Grit and coolant lie on a gripper's stainless cover plate, and a skirt slides over it with each jaw, 8 mm back and forth. We need the ring that wipes the plate under the skirt.

The skirt's outline is 47.5 × 21.2 mm with R3.3 corners. In its underside, 0.6 mm in from the edge, runs a groove 2 mm wide and 2 mm deep. The plate lies 0.6 mm below the underside. The ring may touch the plate only within 1.5 mm of the skirt's edge, since there is a window further in.

It must stay in the groove by itself, also while the skirt is handled upside down. Its drag takes away from the grip, so keep it low. Purge air inside reaches 0.5 bar at most, and may escape outward. 0 to 80 °C, oily coolant, 3,600 a year.

Low drag means a thin lip that bends, not a solid ring that is squeezed. Measured level with the plate, the lip tapers from 0.65 mm at its root to 0.3 mm at the tip. It stands 1 mm below the skirt where there is 0.6 mm of room, so the plate bends it up by only 0.4 mm.

A lip of 1.05 mm at the root and 0.5 mm at the tip is too thick for that. To rise 0.4 mm it swings about 17° round its root, and its outer face then runs some 0.2 mm into the edge of the groove's outer wall. Skirt and plate pinch it there, so its drag isn't low and purge air can't lift it. So the outer face of this lip lies further back, and the tip's upright edge is only 0.2 mm high. The squeezed foot pushes the lip a little outward and down, but the bent lip still clears the groove's edge by 0.05 to 0.1 mm.

It starts at the groove's inner side and leans outward. Unbent, its tip stands 0.8 to 1.1 mm from the skirt's edge, and the plate bends it further outward, clear of the window. Coolant from outside presses it onto the plate, while purge air from inside can lift the thin lip and blow outward.

The foot is 1.1 mm high and 2.3 mm wide in the 2 mm groove, so both walls grip it by 0.15 mm and no glue is needed.

The section needs a mould. Nitrile stands the oil, and the mould parts at the top of the lip's tip, so no flash lies on the running face.

CAD program (build123d, mm):

```python
"""Wiper ring. A foot that is pressed between both walls of the skirt's groove, and a lip that the plate bends up by 0.4.

z = 0 is the skirt's underside, and the skirt's middle lies at x = 30."""

from build123d import *

FINGER_X = 30
SKIRT_L = 47.5
SKIRT_W = 21.2
SKIRT_R = 3.3
WIPER_INSET, WIPER_W, WIPER_DEPTH = 0.6, 2, 2  # groove under the skirt
WIPER_FOOT, WIPER_GRIP = 1.1, 0.15  # the foot's height, and its squeeze at each wall
WIPER_LIP, WIPER_ROOT, WIPER_TIP = 1, 0.5, 0.3
WIPER_SETBACK, WIPER_EDGE = 0.2, 0.2  # the tip's distance from the groove's outer wall, whose edge the bent lip clears, and its upright edge

outer, inner, sole = WIPER_INSET, WIPER_INSET + WIPER_W, WIPER_DEPTH - WIPER_FOOT
tip = outer + WIPER_SETBACK
section = [(outer - WIPER_GRIP, sole), (outer - WIPER_GRIP, WIPER_DEPTH), (inner + WIPER_GRIP, WIPER_DEPTH),
           (inner + WIPER_GRIP, sole), (tip + WIPER_TIP, -WIPER_LIP), (tip, -WIPER_LIP),
           (tip, WIPER_EDGE - WIPER_LIP), (inner - WIPER_ROOT, sole)]
with BuildSketch() as skirt:
    with Locations((FINGER_X, 0)):
        RectangleRounded(SKIRT_L, SKIRT_W, SKIRT_R)
with BuildPart() as seal:
    with BuildSketch(Plane.YZ.offset(FINGER_X)):
        Polygon(*[(SKIRT_W / 2 - inset, z) for inset, z in section], align=None)
    sweep(path=skirt.sketch.face().outer_wire())

result = seal.part
```
